This cover closes the oil-filled gear room of a robot's forearm and carries one end of three gear shafts.

Datum: the first shaft's axis on the housing face. x along the arm, z across it; seen from outside, x runs right and z up.
- The other shafts are at x 75 and 132.
- Each shaft ends in a roller bearing of 35 mm outside diameter, whose outer ring stands 11 mm out of the face. Axes within 0.03 mm.
- Radial load at the third bearing up to 3.6 kN.
- Two 6 mm dowels stand 7 mm out of the face, at (−51, 59.5) and (196, −59.5).
- M5 threads at z ±59.5 for x −122, −83, −19, 45, 109, 166 and 226, also at (−138, ±30) and (254, ±29).
- The housing face spans x −147 to 261 and z ±66. The gasket is 0.4 mm thick when squeezed.
- Oil must be filled and drained from this side, with the arm rolled either way.
- Yearly quantity 1,000.

Three bearing seats within 0.03 mm make this a machined part more than a lid. I mill it from 6061 plate, bearing side first, so that seats and dowel holes come from one clamping. Paint covers the outside.

The plate is 14 mm thick over the gears, which leaves 3 mm behind the 11 mm deep seats. The gasket and the 0.5 mm lead-in leave 10.1 mm of each ring bearing on its seat, so the worst load presses with 3,600 / (35 × 10.1) = 10 MPa, easy for aluminium. A 25 mm relief, 0.8 mm deep, keeps the inner rings from rubbing and leaves 2.2 mm behind it. The rim is stepped down to 11 mm.

One dowel enters a round hole. The other enters a slot that points at the first, so the pair fixes position and angle without fighting over their spacing. Eighteen M5 screws, no more than 64 mm apart, squeeze the gasket. Four M10 × 1 ports, two on each side of the centre line, serve for oil whichever way the arm is rolled.

CAD program (CadQuery, mm):

```python
"""Gear cover. x and z run as in the brief, but the first shaft is at x = 661. The housing face is at y = -110, and the cover lies beyond it, toward -y."""

import math
import cadquery as cq


def both_sides(places):
    return [(a, side * b) for a, b in places for side in (1, -1)]


FOREARM_LENGTH = 860
LEAD_IN = 0.5
DRILL_POINT = 140
SCREW_CLEAR, SCREW_COUNTERBORE = 5.5, 9.5  # M5
PORT = 10  # M10 x 1 for a plug or an air fitting
PORT_SPOT = 16  # the spot face under a plug or an air fitting
GEAR_PLAY = 0.02
WRIST_MODULE = 1.5
WRIST_PINION = 22
LAST_MODULE = 2
NOSE_X = 922
RIM_Y = 110
GASKET, COVER_THICK = 0.4, 14
SIDE_OUTLINE = [(514, -36, 20), (530, -66, 10), (893, -66, 16), (NOSE_X, -36, 16), (NOSE_X, 36, 16), (893, 66, 16), (530, 66, 10), (514, 36, 20)]
COVER_FIELD, COVER_STEP = [(540, -22, 14), (554, -52, 10), (885, -52, 14), (907, -26, 14), (907, 26, 14), (885, 52, 14), (554, 52, 10), (540, 22, 14)], 3
GEAR_COVER_SCREWS = both_sides([(x, 59.5) for x in (539, 578, 642, 706, 770, 827, 887)] + [(523, 30), (915, 29)])
GEAR_COVER_PLUGS = both_sides([(660, 34), (860, 34)])
GEAR_COVER_DOWELS = [(610, 59.5), (857, -59.5)]
DOWEL_FLOAT = 1  # the cover takes the second dowel in a slot that points at the first, with so much room each way
J5_IDLER, J5_WHEEL_1, J5_WHEEL_2, J5_PINION, J5_WHEEL = 54, 46, 54, 18, 49
SHAFT_2_X = FOREARM_LENGTH - LAST_MODULE * (J5_PINION + J5_WHEEL) / 2
SHAFT_1_X = SHAFT_2_X - WRIST_MODULE * (WRIST_PINION + J5_WHEEL_2) / 2
IDLER_X = SHAFT_1_X - WRIST_MODULE * (J5_IDLER + J5_WHEEL_1) / 2
TRAIN = [(IDLER_X, 0), (SHAFT_1_X, 0), (SHAFT_2_X, 0)]
TRAIN_BEARING = (15, 35, 11)
RING_RELIEF = (25, 0.8)  # across and deep

COVER_INSIDE = -RIM_Y - GASKET
COVER_OUTSIDE, COVER_EDGE, COVER_SINK = COVER_INSIDE - COVER_THICK, 1, 5.5
COVER_RIM, FIELD_EDGE = COVER_OUTSIDE + COVER_STEP, 1.8
COVER_DOWEL = (6, 7.2)  # across and deep


def plate(corners, level, edge):
    """A plate from the inside face out to the level. The third number rounds each corner."""
    body = (
        cq.Workplane("XZ", origin=(0, COVER_INSIDE, 0))
        .polyline([(x, z) for x, z, _ in corners])
        .close()
        .extrude(COVER_INSIDE - level)
    )
    for x, z, radius in corners:
        corner = cq.selectors.NearestToPointSelector((x, (COVER_INSIDE + level) / 2, z))
        body = body.edges(corner).fillet(radius)
    return body.faces("<Y").edges().chamfer(edge)


def turned(profile, place):
    """A half section of (radius, height), revolved at a place on the inside face."""
    x, z = place
    return (
        cq.Workplane("XY", origin=(x, COVER_INSIDE, z))
        .polyline(profile)
        .close()
        .revolve(360, (0, 0, 0), (0, 1, 0))
    )


cover = plate(SIDE_OUTLINE, COVER_RIM, COVER_EDGE).union(plate(COVER_FIELD, COVER_OUTSIDE, FIELD_EDGE))

# train bearing seats, with their inner ring reliefs
seat_r, seat_depth = TRAIN_BEARING[1] / 2, TRAIN_BEARING[2]
relief_r, relief_depth = RING_RELIEF[0] / 2, seat_depth + RING_RELIEF[1]
seat = [
    (0, 0),
    (seat_r + LEAD_IN, 0),
    (seat_r, -LEAD_IN),
    (seat_r, -seat_depth),
    (relief_r, -seat_depth),
    (relief_r, -relief_depth),
    (0, -relief_depth),
]
for place in TRAIN:
    cover = cover.cut(turned(seat, place))

# dowel
dowel_d, dowel_depth = COVER_DOWEL
core = (dowel_d - 0.2) / 2
drilled = dowel_depth + 1.5  # how deep the drill's full diameter goes
dowel = [
    (0, 0),
    (dowel_d / 2, 0),
    (dowel_d / 2, -dowel_depth),
    (core, -dowel_depth),
    (core, -drilled),
    (0, -drilled - core / math.tan(math.radians(DRILL_POINT / 2))),
]
cover = cover.cut(turned(dowel, GEAR_COVER_DOWELS[0]))

# dowel slot
(toward_x, toward_z), (slot_x, slot_z) = GEAR_COVER_DOWELS
slot_width = dowel_d + GEAR_PLAY
slot_angle = math.degrees(math.atan2(toward_z - slot_z, toward_x - slot_x))
dowel_slot = (
    cq.Workplane("XZ", origin=(slot_x, COVER_INSIDE, slot_z))
    .slot2D(2 * DOWEL_FLOAT + slot_width, slot_width, slot_angle)
    .extrude(dowel_depth)
)
cover = cover.cut(dowel_slot)

# screw holes and oil ports
cover = (
    cover.copyWorkplane(cq.Workplane("XZ", origin=(0, COVER_OUTSIDE, 0)))
    .pushPoints(GEAR_COVER_SCREWS)
    .cboreHole(SCREW_CLEAR, SCREW_COUNTERBORE, COVER_SINK)
    .copyWorkplane(cq.Workplane("XZ", origin=(0, COVER_OUTSIDE, 0)))
    .pushPoints(GEAR_COVER_PLUGS)
    .cboreHole(PORT, PORT_SPOT, 3)
)

result = cover
```
